A toothed star drives each rubber track by its inner lugs. The band beside the lugs also needs something to run on, at 160 mm diameter, on both sides of the star. Please make one part that fits either side.

Measure from the track's middle. The star is 30 mm thick, with a 74 mm hub that reaches 20 mm to each side. It has six M6 threads on a 94 mm circle, three for each side. The lugs are 50 mm wide and their tips come in to 60 mm from the axis. On the hull's side a fixed bearing housing, 68 mm in diameter, ends 27 mm from the middle with a shaft seal in its face, which we'd like sheltered from grit. The housing's screw heads start at 77 mm, but the one on the front swing arm's rebound stop starts at 64.6 mm, and it sits 76.5 mm from the sprocket's axis. Peak load from the band is about 1,500 N a side. 160 a year.

The part is a dished ring, turned from a 6061-T6 billet, drilled in a jig and anodised.

The tread runs from 28 to 62 mm out. Its inner edge clears the lugs by 3 mm, and its outer edge stays 2.6 mm from the nearest screw head on the hull, that of the rebound stop. A 5 mm rim and an 8 mm web carry the band.

To reach the star, a boss projects inward from the web to the star's face at 15 mm. It is 112 mm across, so the lug tips at 60 mm radius pass it by 4 mm.

The 74 mm bore does two jobs. Its first 5 mm sit on the star's hub and centre the ring. On the hull's side the rest reaches 9 mm over the bearing housing with a 3 mm gap all round, so grit has no straight way to the seal.

Three M6 screws on the 94 mm circle hold each ring, and those of the opposite ring use the threads between.

CAD program (CadQuery, mm):

```python
"""Sprocket rim. Carries the band beside the lugs, and the inner one shrouds the shaft's seal; origin in the middle of the track."""

import cadquery as cq

CLEAR = {3: 3.4, 4: 4.5, 5: 5.5, 6: 6.6, 8: 9, 10: 11}  # clearance holes by thread
lead = 0.5  # lead-in chamfer
sprocket_d = 160
wheel_gap = 28
wheel_rim = 5
star_t = 30
star_hub_d = 74
rim_circle = 94
rim_web = 8
rim_boss_d = 112
rim_face = 62


def half_section(*points):
    """A sketch to revolve about Z, from (diameter, z) or (diameter, z, chamfer)."""
    corners = [cq.Vector(p[0] / 2, p[1], 0) for p in points]
    outline = []
    for i, (p, corner) in enumerate(zip(points, corners)):
        if len(p) == 3:
            neighbours = corners[i - 1], corners[(i + 1) % len(corners)]
            outline += [corner + (n - corner).normalized() * p[2] for n in neighbours]
        else:
            outline.append(corner)
    return cq.Workplane("XZ").polyline([(v.x, v.y) for v in outline]).close()


dish, web, face = sprocket_d - 2 * wheel_rim, wheel_gap + rim_web, rim_face
holes = cq.Workplane("XY").polarArray(rim_circle / 2, 90, 360, 3).circle(CLEAR[6] / 2).extrude(face)
result = (
    half_section(
        (star_hub_d, star_t / 2, lead), (rim_boss_d, star_t / 2, lead), (rim_boss_d, wheel_gap), (sprocket_d, wheel_gap, 1), (sprocket_d, face, 1),
        (dish, face, lead), (dish, web, 2), (star_hub_d, web, lead))
    .revolve(360, (0, 0, 0), (0, 1, 0))
    .cut(holes)
)
```
